A 60 litre hydraulic tank of 3 mm steel, 486 × 420 mm outside, needs its top closed oil-tight for good. The top also carries two fittings. Measured from the tank's centre, a return filter stands at x −170, y −45: its body is 65 mm in diameter and hangs into the tank, and its 10 mm flange takes two M8 bolts 90 mm apart along x. A filler stands at x 140, y 125, with a 49 mm strainer and a 2 mm flange held by three M5 screws on a 72 mm circle. Both come off for service from above. The tank isn't pressurised, but the filter's hose tugs at it. It stands on a vibrating machine outdoors, and 12 are made a year.

Nobody can reach inside once the tank is closed, so the bolts must screw into the lid itself. In the tank's own 3 mm sheet an M8 thread would have little more than two turns. A plate of 9.53 mm gives it seven, and holds the filter steady against its hose. It is S235, which welds to the tank.

The lid is 496 × 430 mm, so it stands 5 mm over the walls all round and leaves a ledge for a fillet weld. Openings of 66 and 50 mm pass the filter and the strainer. Round them are two M8 and three M5 threads. The plate is laser-cut, then drilled and tapped. The price of welding it shut is that the tank can only be cleaned through these two openings.

The model, in OpenSCAD:

```openscad
// Tank lid.

$fn = 96;

T10 = 9.53;
TANK = [480, 420, 300];
FILTER_AT = [-170, -45];
FILLER_AT = [140, 125];
CORNER_R = 5;

// Points on a bolt circle.
function ring(pcd, count, start = 0, at = [0, 0]) =
    [for (k = [0 : count - 1])
        let (t = start + k * 360 / count)
        at + pcd / 2 * [cos(t), sin(t)]];

module holes(d, points) {
    for (p = points)
        translate(p) circle(d = d);
}

module rounded_rectangle(size, r) {
    offset(r = r)
        square([size[0] - 2 * r, size[1] - 2 * r], center = true);
}

// Gives the sketch its thickness, half to each side.
module plate(thickness) {
    linear_extrude(height = thickness, center = true)
        children();
}

module lid() {
    plate(T10)
        difference() {
            rounded_rectangle([TANK[0] + 16, TANK[1] + 10], CORNER_R);
            holes(66, [FILTER_AT]);
            holes(8, ring(90, 2, 0, FILTER_AT));
            holes(50, [FILLER_AT]);
            holes(5, ring(72, 3, 0, FILLER_AT));
        }
}

lid();
```
